The nose of a small camera drone is plain black plastic with a 3.5 mm opening for the lens. Marketing wants the camera to be noticed, so we need a bright surround for it.

Taking the lens axis on the nose face as datum: the face is flat, and below the axis it stays flat for 5.6 mm before it rounds into the belly. The lens sits 0.3 mm behind the face and must not be shaded. The surround goes on near the end, by hand, and carries no load. It has to stay on when the drone bumps into a wall nose first. Quantity: 200,000 a year.

A moulded bezel would need its own mould and would stand out to catch knocks. Silver PET film with adhesive, 0.1 mm thick, needs only a die and lies almost flush.

The outside diameter is 10 mm. Its radius of 5 mm stays on the flat with 0.6 mm to spare at the belly, which covers placing by hand, about 0.5 mm out at most. An 11 mm ring would have only 0.1 mm to spare: its edge could then lie up to 0.4 mm over the rounding, where it lifts and a knock can peel it off. The silver band is 1.6 mm wide.

The 6.8 mm bore leaves 1.6 mm of black all round the opening. A ring stuck on slightly off centre therefore never covers the opening or shades the lens.

The part in OpenSCAD (millimetres):

```openscad
// Lens ring.

$fn = 96;

lens_ring_d = 10;
lens_ring_bore = 6.8;
lens_ring_t = 0.1;

module ring() {
    linear_extrude(lens_ring_t)
        difference() {
            circle(d = lens_ring_d);
            circle(d = lens_ring_bore);
        }
}

ring();
```
